At each end of a recirculating ball guide the balls leave the loaded row and turn back into a return bore. A cap forms the outside of that turn. This part forms the inside.

- Balls: 4.76 mm. Their centres follow a half circle of 9.25 mm radius, from one straight row to the other.
- Cap: a half-round recess of 8 mm radius about the same axis, 9 high at the axis and 8.3 at the rim. Within 2 mm of the axis it is 0.7 deeper at top and bottom.
- The carriage's flat end face closes the recess and holds the part in.
- Balls push one another along in grease, at 5 to 40 °C, and must not catch at either end of the turn.
- It should not matter which way up the part is fitted.
- 1,200 a year.

Balls rub on this part all the time, so I choose acetal, which slides well. At 1,200 a year a small mould pays.

The shape is half of a turned body: a half disc of 7.94 radius with a ball groove round its rim. It narrows away from its flat back everywhere, so a plain two-part mould releases it, parted on that back.

The groove has a 2.6 radius about the balls' path. That is 0.22 more than the ball's own radius, so balls pass freely but can't wander. The height falls from 8.6 at the axis to 8.2 at the rim, which gives draft and leaves at least 0.06 to the recess.

A hollow in the back leaves walls of about 1.7 to 2 mm, so the piece cools without a thick core that would sink. The shoulders above and below the groove are thicker, about 3 mm. They may sink a little, which only adds clearance. Top and bottom are alike, so it fits either way up. The gate mark sits near the axis, where the recess is deeper.

The model, in FreeCAD:

```python
"""Return guide."""

import FreeCAD as App
import Part
from FreeCAD import Vector

TURN_R = 9.25
RETURN_D = 5.2
GUIDE_R, GUIDE_H, GUIDE_DRAFT = 8, 9, 0.35


def outline(corners):
    """A face in the XZ plane through corners (u, v)."""
    points = [Vector(u, 0, v) for u, v in corners]
    return Part.Face(Part.makePolygon(points + points[:1]))


def guide_core():
    """The hollow in the back of a return guide."""
    profile = outline([(0, 2.6), (-4.6, 2.3), (-4.6, -2.3), (0, -2.6)])
    return profile.revolve(Vector(0, 0, 0), Vector(0, 0, 1), 360)


r, h = GUIDE_R - 0.06, GUIDE_H / 2 - 0.06
tip = h - 0.15
profile = outline([(0, tip), (-r, h - GUIDE_DRAFT), (-r, GUIDE_DRAFT - h), (0, -tip)])
circle = Part.makeCircle(RETURN_D / 2, Vector(-TURN_R, 0, 0), Vector(0, 1, 0))
profile = profile.cut(Part.Face(Part.Wire(circle))).Faces[0]
guide = profile.revolve(Vector(0, 0, 0), Vector(0, 0, 1), 360)

# keep the half on the +x side
half = Part.makeBox(GUIDE_R, 2 * GUIDE_R, GUIDE_H, Vector(0, -GUIDE_R, -GUIDE_H / 2))
guide = guide.common(half).cut(guide_core())

result = guide
Part.show(result)
```
